- Top of a welded steel pedestal that carries a 270 kg robot arm. Datum: the robot's vertical axis, y to the rear.
- The robot stands on three feet. Their M16 screws, of class 12.9, are at (0, −296) and (±290, 135) and reach 18 mm below the feet. Two 10 mm dowels at (±319, 149) locate it.
- The robot's connector bay reaches back to y = 350 and is 510 wide. The top must lie under all of it.
- Four legs of 160 mm square tube are welded underneath, centred at (±335, 105) and (±335, −315).
- Four rails of 120 mm square tube, 4 mm thick, run from leg to leg on the same centre lines. They are welded to the legs and to the underside of the top.
- Worst load: an overturning blow of 8.1 kN m, which pulls 19 kN on the front screw.
- Coolant drips on it. 1,500 a year.

The top has to hold three threads and two dowels in place and spread their load to four legs and the rails between them.

I cut it from 20 mm S235 plate by laser, as it welds directly to the legs. Tightened to 150 N m, each screw pulls about 60 kN. With the blow's 19 kN on top, the front one shears about π × 16 × 18 × 0.8 = 720 mm² of thread with 79 kN at most, or 110 MPa. S235 yields in shear at about 130 MPa, so the plate needs no nuts or bosses. But the screws must not get the full torque of their class, some 350 N m: that pulls about 139 kN, or 190 MPa, and ruins the thread.

The front screw stands midway between two legs that are 510 mm apart. The rail under it takes the blow's pull across that gap: 19 kN × 510 / 4 = 2.4 kN m, or 35 MPa in the rail.

The outline is 840 mm wide and starts at y = −400. That leaves 5 mm outside the legs for the weld. Behind the legs it narrows to 580 mm and runs to y = 365, just past the connector bay.

Welding pulls the plate about, so the M16 threads and dowel holes are made afterwards, in a jig. The front thread's drill runs on through the rail's 4 mm wall, which does no harm. The dowel holes are reamed to 9.97 mm to grip the pins, and are blind so that these can't drop through. Paint keeps the coolant off.

The model, in build123d:

```python
"""Pedestal top."""

from collections import namedtuple
from math import acos, atan2, cos, degrees, hypot, radians, sin, tan
from types import SimpleNamespace as Sizes
from build123d import *

def polar(radius, angle, centre=(0, 0)):
    return centre[0] + radius * cos(radians(angle)), centre[1] + radius * sin(radians(angle))


def ring(d, count, start=0, centre=(0, 0)):
    """Points on a bolt circle."""
    return [polar(d / 2, start + 360 * k / count, centre) for k in range(count)]


LEAD = 0.5  # lead-in chamfers
PITCH = {3: 0.5, 4: 0.7, 5: 0.8, 6: 1, 8: 1.25, 10: 1.5, 12: 1.75, 16: 2}
FINE = {10: 1, 12: 0.75, 16: 1.5}  # pitch of oil plugs (DIN 906), buttons and cable glands (EN 60423)
DRILL_POINT = 140
LARGE_DOWEL = Sizes(d=10, length=30, deep=16, slot=14, tight=9.97)  # tight: the stock reamer for the end that is pressed in
PEDESTAL = Sizes(height=480, plate=20, half=420, front=-400, waist=190, back=365, back_half=290)
LUG = Sizes(angles=(0, 115, -115), tips=(345, 372, 372), bolts=(296, 320, 320), wide=160, cheek=16, top=150, crest=288, pocket=248, foot=34, spot=36)
BASE_BOLTS = [polar(r, a - 90) for r, a in zip(LUG.bolts, LUG.angles)]
BASE_DOWELS = [polar(LUG.bolts[k] + 32, LUG.angles[k] - 90) for k in (1, 2)]


def belt(*circles):
    """The outline round circles (x, y, r), given anticlockwise."""
    ways = [degrees(atan2(b[1] - a[1], b[0] - a[0]) - acos((a[2] - b[2]) / hypot(b[0] - a[0], b[1] - a[1]))) for a, b in zip(circles, circles[1:] + circles[:1])]
    with BuildSketch() as outline:
        with BuildLine():
            for k, (a, b) in enumerate(zip(circles, circles[1:] + circles[:1])):
                middle = ways[k - 1] + (ways[k] - ways[k - 1]) % 360 / 2
                ThreePointArc(*(polar(a[2], way, a) for way in (ways[k - 1], middle, ways[k])))
                Line(polar(a[2], ways[k], a), polar(b[2], ways[k], b))
        make_face()
    return outline.face()


def patch(x0, x1, y0, y1, r):
    """A rectangle with round corners."""
    return belt((x1 - r, y1 - r, r), (x0 + r, y1 - r, r), (x0 + r, y0 + r, r), (x1 - r, y0 + r, r))


def pad(size, r, centre=(0, 0)):
    return patch(centre[0] - size[0] / 2, centre[0] + size[0] / 2, centre[1] - size[1] / 2, centre[1] + size[1] / 2, r)


def disc(d, centre=(0, 0)):
    return Face(Wire.make_circle(d / 2, Plane((*centre, 0))))


def figure(points):
    """A closed outline through points (x, y), or (x, y, r) where the corner is round."""
    with BuildSketch() as outline:
        with BuildLine():
            Polyline(*(p[:2] for p in points), close=True)
        make_face()
        for p in points:
            if len(p) > 2:
                fillet(outline.vertices().sort_by_distance((*p[:2], 0))[0], p[2])
    return outline.face()


def prism(outline, start, end, plane=Plane.XY):
    with BuildPart() as body:
        extrude(plane.offset(start) * outline, end - start, dir=plane.z_dir)
    return body.part


def revolved(points, plane=Plane.XY):
    """A section (r, z) turned about the plane's normal."""
    with BuildPart() as body:
        revolve(plane * (Plane.XZ * figure(points)), Axis(plane.origin, plane.z_dir))
    return body.part


Cut = namedtuple("Cut", "kind side level points size depth fine turn", defaults=[False, 0])


def spot(side, level, point=(0, 0)):
    """A place on a face, with z out of the face."""
    k = "XYZ".index(side[1])
    origin = [*point[:k], level, *point[k:]]
    return Plane(origin, x_dir=(0, 1, 0) if k == 0 else (1, 0, 0), z_dir=[int(side[0] + "1") * (i == k) for i in range(3)]).location


def spots(side, level, points):
    return [spot(side, level, point) for point in points]


def pilot_hole(cut):
    """Diameter and full depth of the drill for a hole."""
    if cut.kind == "tap":
        pitch = (FINE if cut.fine else PITCH)[cut.size]
        return round(cut.size - pitch + 0.01, 1), cut.depth + 2 * pitch
    return (round(cut.size, 1) - 0.15, cut.depth + 1) if cut.kind == "ream" else (cut.size, cut.depth)


def cutter(cut):
    """What one feature takes away, about its own place."""
    if cut.kind in ("face", "step"):
        return prism(pad(cut.size[:2], cut.size[2]) if isinstance(cut.size, tuple) else disc(cut.size), 0, cut.depth + LEAD)
    if cut.kind == "slot":
        reach = (cut.size[0] - cut.size[1]) / 2
        return prism(belt(*((*at, cut.size[1] / 2) for at in ring(2 * reach, 2, cut.turn - 90))), -cut.depth, 0)
    r = cut.size / 2
    if cut.kind in ("bore", "sink"):
        return prism(disc(cut.size), -cut.depth, LEAD)
    mouth = [(r, -LEAD), (r + LEAD, 0), (0, 0)] if cut.kind in ("seat", "ream") else [(r, 0), (0, 0)]
    if cut.kind == "seat":
        return revolved([(0, -cut.depth), (r, -cut.depth), *mouth])
    d, deep = pilot_hole(cut)
    tip = [(0, -deep - d / 2 / tan(radians(DRILL_POINT / 2))), (d / 2, -deep)]
    return revolved(tip + {"drill": [], "ream": [(r, -deep)], "tap": [(d / 2, -cut.depth), (r, -cut.depth)]}[cut.kind] + mouth)


def machine(cuts):
    """Takes the features out of the piece that is being built, set-up by set-up."""
    for side in dict.fromkeys(cut.side for cut in cuts):
        tools = [(cut, cutter(cut)) for cut in cuts if cut.side == side]
        add([place * tool for cut, tool in tools for place in spots(side, cut.level, cut.points)], mode=Mode.SUBTRACT)


PEDESTAL_CUTS = [Cut("tap", "+Z", PEDESTAL.plate, BASE_BOLTS, 16, PEDESTAL.plate + 5), Cut("ream", "+Z", PEDESTAL.plate, BASE_DOWELS, LARGE_DOWEL.tight, LARGE_DOWEL.length / 2)]


def pedestal_outline():
    p = PEDESTAL
    return figure([(-p.half, p.front, 8), (p.half, p.front, 8), (p.half, p.waist, 8), (p.back_half, p.back, 8), (-p.back_half, p.back, 8), (-p.half, p.waist, 8)])


outline = pedestal_outline()
thick = PEDESTAL.plate
cuts = PEDESTAL_CUTS
start = 0

with BuildPart() as part:
    extrude(Plane.XY.offset(start) * outline, thick, dir=(0, 0, 1))
    machine(cuts)

result = part.part
```
